A sheet steel hood covers the gears on top of a wrapping robot's film carriage. Two supports hold its roof 30.5 mm above a 10 mm plate and let it be screwed down from below, with M6 x 20 screws through that plate, so that no screw shows on top. Gears, switches and cables leave a space 20 mm across round each support. Somebody may lean on the hood with 500 N. With two supports in each robot, 400 are needed a year.

Each support is a piece of bright S235 bar, 12 mm in diameter and 30.5 mm long, faced to length on a lathe and welded under the hood's roof. Fixed there, it comes off with the hood, and nothing loose can drop into the gears.

The lower end is tapped M6. A 20 mm screw through the 10 mm plate reaches 10 mm into it, and the thread is 14 mm deep, so the screw clamps before it bottoms. The bar leaves 3 mm of wall round the thread and is well inside the free space. If one support takes all 500 N, its threaded end, with about 85 mm² of steel, sees 6 MPa. Both ends have a 0.5 mm chamfer.

The part in OpenSCAD (millimetres):

```openscad
// Hood post. Its axis is z, and it stands on the plate's top at z = 570: heights are from the floor, with the carriage down.

$fn = 96;
eps = 0.01;

PITCH = 1;  // ISO metric coarse, M6

PLATE = 10;
TOP_Z = 560;
TOP_FACE = TOP_Z + PLATE;
HOOD_T = 1.5;
HOOD_Z = [554, 602];
HOOD_POST_D = 12;

// A shaft from height z up to top, with both ends chamfered by c.
module shaft(d, z, top, c = 0.5) {
    r = d / 2;
    rotate_extrude()
        polygon([[0, z], [r - c, z], [r, z + c], [r, top - c], [r - c, top], [0, top]]);
}

// Blind tapped hole, up from the origin: the core is drilled three pitches deeper than the thread.
module tap(d, depth, pitch) {
    core = (d - pitch) / 2;
    floor_z = depth + 3 * pitch;
    rotate_extrude()
        polygon([
            [0, -eps], [d / 2, -eps], [d / 2, depth], [core, depth],
            [core, floor_z], [0, floor_z + core / tan(59)]
        ]);
}

difference() {
    shaft(HOOD_POST_D, TOP_FACE, HOOD_Z[1] - HOOD_T);
    translate([0, 0, TOP_FACE]) tap(6, 14, PITCH);
}
```
